Under each of a drone's six rotor motors sits an aluminium box, open below, that holds the motor's controller, and this part closes it against spray and dust. The box measures 147 by 62 mm with 8 mm cut corners; from the rotor's axis it reaches 93 mm inboard and 54 mm outboard, and it is pulled onto the arm's clamp by four M4 screws, 18 mm inboard and 31 mm outboard, each 26 mm to either side, with this part squeezed between. Supply and signal leads rise through it 28 mm inboard, on the centreline, in a rubber grommet made for a 13.5 mm hole; 900 are needed a year, and every gram sits at the end of an arm.

The floor closes a hole and carries only squeeze, since the screws pull box and clamp together through it. It can be thin and flat. Laid on dry, though, it would not keep spray out: the box runs on 75 mm inboard of its nearest screws, and nothing presses the thin sheet to the rim there. So I bed it in silicone. The box's rim gets a 2 mm bead of the neutral-cure kind, which doesn't corrode the controller, all round before it goes on; the screws are tightened while the bead is wet, and the floor's free end is taped to the box until it sets. The bead adds about 1.3 g to each arm's end, and has to be cut to reach the controller.

I cut it by laser from 0.91 mm 5052-H32 sheet, which resists weather, and anodise it. At that thickness it weighs about 21 g; 2 mm sheet would add some 26 g to each arm's end for no gain in function.

The outline repeats the box, 147 by 62 mm with 8 mm cut corners, so no edge stands out. Four 4.5 mm holes clear the M4 screws and allow for the drilling errors of box and clamp. The 13.5 mm hole takes the grommet, which keeps the thin edge off the leads.

With no bends or threads, the part is finished when it leaves the laser and the anodising bath.

The part in build123d (millimetres):

```python
"""Pod floor."""

from build123d import *

SIDES = (1, -1)
CLEAR = {2: 2.4, 3: 3.4, 4: 4.5, 5: 5.5, 6: 6.6, 8: 8.5}
SADDLE_W = 62
POD_SCREW_X = (-18, 31)
POD_SCREW_Y = 26
POD_SCREWS = [(x, s * POD_SCREW_Y) for x in POD_SCREW_X for s in SIDES]
FEED_X = -28
FEED_GROMMET = (11.6, 13.5, 15.6)
POD_FLOOR_T = 0.91
BOX_FROM = -93
BOX_TO = 54
BOX_CORNER = 8
Z = Vector(0, 0, 1)


def eased(points):
    """The corners of a closed outline, each chamfer as two corners, with the radius that each is to get."""
    corners = []
    for before, point, after in zip([points[-1], *points], points, [*points[1:], points[0]]):
        here, ease = Vector(point[:2]), point[2] if len(point) > 2 else 0
        if ease > 0:
            corners += [(here + (Vector(other[:2]) - here).normalized() * ease, 0) for other in (before, after)]
        else:
            corners.append((here, -ease))
    return corners


def outline(points, plane=Plane.XY):
    """A face through (u, v), (u, v, chamfer) or (u, v, -radius)."""
    corners = eased(points)
    face = Face(Wire.make_polygon([corner for corner, _ in corners]))
    for corner, radius in corners:
        if radius:
            face = face.fillet_2d(radius, [face.vertices().sort_by_distance(corner)[0]])
    return plane * (face if face.normal_at().Z > 0 else -face)


def drill(d, mouths, way, depth):
    add([Solid.make_cylinder(d / 2, depth, Plane(mouth, z_dir=way)) for mouth in mouths], mode=Mode.SUBTRACT)


def at_z(spots, z):
    return [(x, y, z) for x, y in spots]


BOX_PLAN = [(x, s * SADDLE_W / 2, BOX_CORNER) for x, s in ((BOX_TO, 1), (BOX_FROM, 1), (BOX_FROM, -1), (BOX_TO, -1))]

with BuildPart() as part:
    extrude(outline(BOX_PLAN), POD_FLOOR_T)  # bedded on the box's rim in a 2 mm bead of neutral-cure silicone
    drill(CLEAR[4], at_z(POD_SCREWS, 0), Z, POD_FLOOR_T)
    drill(FEED_GROMMET[1], [(FEED_X, 0, 0)], Z, POD_FLOOR_T)

result = part.part
```
